- Guides the lower end of a dispenser's hand sleeve on its glass cylinder and closes the gap between them. The datum is the sleeve's lower edge.
- Sleeve: 40 mm outside, 36.6 mm bore narrowing upward at 0.5° a side. Its snap groove is 0.4 mm deep, from 2.4 to 4.7 mm up, deepest between 3.0 and 3.5 mm.
- Glass: 26 mm across. The sleeve slides 79 mm along it and may turn.
- A sliding stop inside the sleeve comes down to 5.05 mm above the edge. Below the edge, 9 mm are free.
- Put in once, from below, and not meant to come out.
- Light side loads from the hand; dry; 15 to 40 °C.
- 10,000 a year.

Two jobs meet in one small ring: a running fit on glass and a permanent snap in the sleeve. PP slides dry and flexes enough to snap. The ring is moulded, with two slides for the bead.

The guide bore is 26.4 mm, 0.2 mm a side over the glass, and about 6 mm long. Most of that length hangs below the sleeve's edge, where there is room; the foot is 5.5 mm deep and narrows to 32 mm.

The outer spigot is 36.4 mm across and ends 5 mm up, just under the sliding stop. Its bead stands out 0.4 mm to fill the groove. The upper flank is long and leads it in; the lower one is steep and holds. It is still a ramp and not a square ledge, which is enough for a piece that only guides. A flange 40 mm across meets the sleeve's edge and ends flush with it.

Guide and spigot are separate thin walls joined by a 2 mm floor, so the section stays even for moulding.

CAD program (CadQuery, mm):

```python
"""Base ring."""

import cadquery as cq

WALL = 2
SLEEVE_D = 40
SLEEVE_BORE = 36.6
SNAP_Z = 3
SNAP = 0.4
RING_H, RING_FOOT_D = 5.5, 32
RING_SPIGOT, RING_BORE = 5, 26.4


def snap_bead(r):
    """Corners of the base ring's bead or its groove on a wall of radius r, from below: a steep ramp that holds, and a flat one that leads it in."""
    return [(r, SNAP_Z - 0.6), (r + SNAP, SNAP_Z), (r + SNAP, SNAP_Z + 0.5), (r, SNAP_Z + 1.7)]


def at_height(z):
    """A filter for the edges centred at height z."""
    return lambda edge: abs(edge.Center().z - z) < 1e-3


spigot, bore = SLEEVE_BORE / 2 - 0.1, RING_BORE / 2
ring = (
    cq.Workplane("XZ")
    .polyline([
        (bore + 0.4, -RING_H), (RING_FOOT_D / 2, -RING_H), (SLEEVE_D / 2, -0.6), (SLEEVE_D / 2, 0), (spigot, 0), *snap_bead(spigot),
        (spigot - 0.3, RING_SPIGOT), (spigot - 1.4, RING_SPIGOT), (spigot - 1.6, -1.3), (bore + 2.6, WALL - RING_H), (bore + 1.6, WALL - RING_H),
        (bore + 1.4, 1), (bore + 0.06, 1), (bore, 0.4 - RING_H),
    ])
    .close()
    .revolve(360, (0, 0, 0), (0, 1, 0))
)

# the foot's outer edge, the bend inside the spigot and both corners of the groove's floor
ring = ring.faces("<Z").edges(cq.selectors.RadiusNthSelector(-1)).fillet(1)
ring = ring.edges("%CIRCLE").filter(at_height(-1.3)).fillet(1)
ring = ring.edges("%CIRCLE").filter(at_height(WALL - RING_H)).fillet(0.5)

result = ring
```
